- Closes the outboard side of a driven wheel with a motor inside, carries the outer wheel bearing and stops the tyre's outboard bead.
- All distances are outboard from the wheel's middle plane.
- Hub shell: end face at 38 mm, 182 mm bore, six M5 threads on a 192 mm circle. The joint must keep grease in and water out.
- Tyre: 202 mm bead seat, ending at 38 mm.
- Bearing 6204 (47 × 14 mm) from 57 to 71 mm; shaft seal 35 × 7 mm outboard of it, on a 20 mm axle.
- Inside, the motor with its leads reaches 51.3 mm at up to 41 mm radius, 48.6 mm at 66 mm radius and 44 mm at 71.5 mm radius.
- Outside, a fixed arm starts at 80 mm.
- Bearing load: up to 2.5 kN radially in skid turns.
- Mud, stones, washing. 400 a year.

This is a dish 226 mm across and 50 mm deep, so turning it from solid would make mostly chips. I sand-cast it in A356 with the boss up, then turn it all over, because bearing, spigot and seal must run true to each other.

The end wall is 6 mm thick with its inside at 53 mm, 1.7 mm clear of the motor's leads, and from 64 mm radius its inside slopes back towards the rim. The boss runs out to 79 mm, 1 mm short of the fixed arm. Its bearing seat is 0.02 mm tight and ends in a shoulder at 71 mm, with the seal's bore beyond.

A spigot of 181.92 mm centres the cover in the shell. Its groove leaves 1.55 mm for a 2 mm O-ring, a squeeze of 22 %. The flange is 6 mm thick at the edge, where it holds the bead, and 9 mm under the six screws.

The model, in CadQuery:

```python
"""Hub cover."""

import cadquery as cq

CLEAR = {3: 3.4, 4: 4.5, 5: 5.5, 6: 6.6, 8: 9, 10: 11}  # ISO 273, medium
CHAMFER = 0.5
SEAL_Z = 71
HUB_END = 79
SEAL_D = 35
BEARINGS = {"6204": (20, 47, 14), "6906": (30, 47, 9), "6804": (20, 32, 7), "6000": (10, 26, 8)}
RIM_HALF = 38
RIM_FLANGE_R = 113
RIM_FLANGE_T = 6
HUB_BORE_R, HUB_SCREW_R, HUB_SCREWS, HUB_FACE_Z = 91, 96, 6, 47
SPIGOT_Z = 29
ORING_Z = 33.5
ORING_GROOVE = (1.55, 2.7)
RING_D = 176
SEAT_FIT = 0.02


def chamfered(*corners):
    """The half section of a turned piece from corners (r, z), or (r, z, chamfer)."""
    points, out = [cq.Vector(*c[:2]) for c in corners], []
    for k, (c, p) in enumerate(zip(corners, points)):
        near = (points[k - 1], points[(k + 1) % len(points)])
        out += [p + (q - p).normalized() * c[2] for q in near] if len(c) > 2 else [p]
    return [(p.x, p.y) for p in out]


def notch(r, root, top, width):
    """The corners of a groove in a turned diameter, going down."""
    return (r, top), (root, top), (root, top - width), (r, top - width)


def hub_side(s):
    """The end wall that shell (s = -1) and cover (s = 1) share, from the cover's flange over the bearing boss to the inside."""
    seat = (BEARINGS["6204"][1] - SEAT_FIT) / 2
    corners = [(RIM_FLANGE_R, RIM_HALF, 1), (RIM_FLANGE_R, RIM_HALF + RIM_FLANGE_T, 1), (HUB_SCREW_R + 8, HUB_FACE_Z), (HUB_SCREW_R - 7, HUB_FACE_Z), (66, 59), (35, 59), (30, HUB_END, 1),
               (SEAL_D / 2, HUB_END, CHAMFER), (SEAL_D / 2, SEAL_Z), (seat, SEAL_Z), (seat, 53, 1), (64, 53), (RING_D / 2 - 3, 42)]
    return [(c[0], s * c[1], *c[2:]) for c in corners]


SPIGOT_R = HUB_BORE_R - 0.04
COVER_SECTION = chamfered(
    *hub_side(1)[7::-1], (SPIGOT_R, RIM_HALF), *notch(SPIGOT_R, HUB_BORE_R - ORING_GROOVE[0], ORING_Z + ORING_GROOVE[1] / 2, ORING_GROOVE[1]), (SPIGOT_R, SPIGOT_Z, 1),
    (RING_D / 2 - 3, SPIGOT_Z, CHAMFER), *hub_side(1)[:7:-1])


def make_hub_cover():
    cover = cq.Workplane("XZ").polyline(COVER_SECTION).close().revolve(360, (0, 0, 0), (0, 1, 0))
    screw_holes = (
        cq.Workplane("XY")
        .polarArray(HUB_SCREW_R, 180 / HUB_SCREWS, 360, HUB_SCREWS)
        .circle(CLEAR[5] / 2)
        .extrude(HUB_END)
    )
    return cover.cut(screw_holes)


result = make_hub_cover()
```
